The driven end of a router's cross screw turns in a matched pair of bearings, and this part must clamp their 19 mm outer rings in the housing and keep dirt out. The outer rings lie nominally 1 mm below the housing's 27 mm square face, which has four M2.5 threads on 15 x 20 mm; the inner rings, 11.5 mm across, and an 11 mm spacer on the shaft turn with the screw and must not be touched, and a lock nut starts 4.5 mm in front of the face. A stall pushes the bearings outward with up to 1,280 N, and 120 are needed a year.

The cap has to press on the rings, not on the housing. So its plate stands 0.4 mm off the face, and a spigot of 18.8 mm reaches the rings first, whatever their exact width. The spigot is hollowed to 15 mm and touches only the outer ring. The 11.5 mm bore leaves 0.25 mm round the spacer, a gap seal that does not rub.

The plate's outer side is 4 mm from the housing, 0.5 mm short of the lock nut. The screw heads are therefore sunk 2.5 mm, which leaves 1.1 mm of metal under them. That thin seat is the reason for steel. At a stall each screw carries 1,280 / 4 = 320 N, or 94 MPa on 3.39 mm².

It is milled from C45: spigot, outline and bore in one setting, then the counterbores. Nickel keeps rust off.

The model, in CadQuery:

```python
"""Bearing cap."""

import cadquery as cq

CLEAR = {2: 2.4, 2.5: 2.9, 3: 3.4, 4: 4.5, 5: 5.5, 6: 6.6, 8: 9}
COUNTERBORE = {2.5: 5, 3: 6.5, 4: 7.5, 5: 9.5, 6: 11, 8: 14}
THRUST_D, THRUST_W, THRUST_SEAT, SHOULDER_D = 19, 6, 13, 15  # matched pair of 719/8 bearings, which clamping the outer rings preloads
CAP_T, CAP_H, CAP_HOLES, CAP_BORE, CAP_SINK, CAP_GAP = 4, 27, (15, 20), 11.5, 2.5, 0.4
X_SUPPORT = dict(boss=27)

CAP_SPIGOT_D, CAP_REACH = THRUST_D - 0.2, THRUST_SEAT - 2 * THRUST_W
CAP_SPIGOT_L = CAP_REACH + CAP_GAP


def cap(width):
    """The cap stands off its housing, so that the spigot clamps the outer rings whatever their width; the bore is a gap seal round the spacer."""
    return (
        cq.Workplane("XY", origin=(0, 0, CAP_GAP))
        .rect(width, CAP_H)
        .extrude(CAP_T - CAP_GAP)
        .faces("<Z")
        .workplane(origin=(0, 0, 0))
        .circle(CAP_SPIGOT_D / 2)
        .extrude(CAP_SPIGOT_L)
        .faces("<Z")
        .workplane(origin=(0, 0, 0))
        .cboreHole(CAP_BORE, SHOULDER_D, CAP_SPIGOT_L)
        .faces(">Z")
        .workplane(origin=(0, 0, 0))
        .rarray(*CAP_HOLES, 2, 2)
        .cboreHole(CLEAR[2.5], COUNTERBORE[2.5], CAP_SINK)
    )


result = cap(X_SUPPORT["boss"])
```
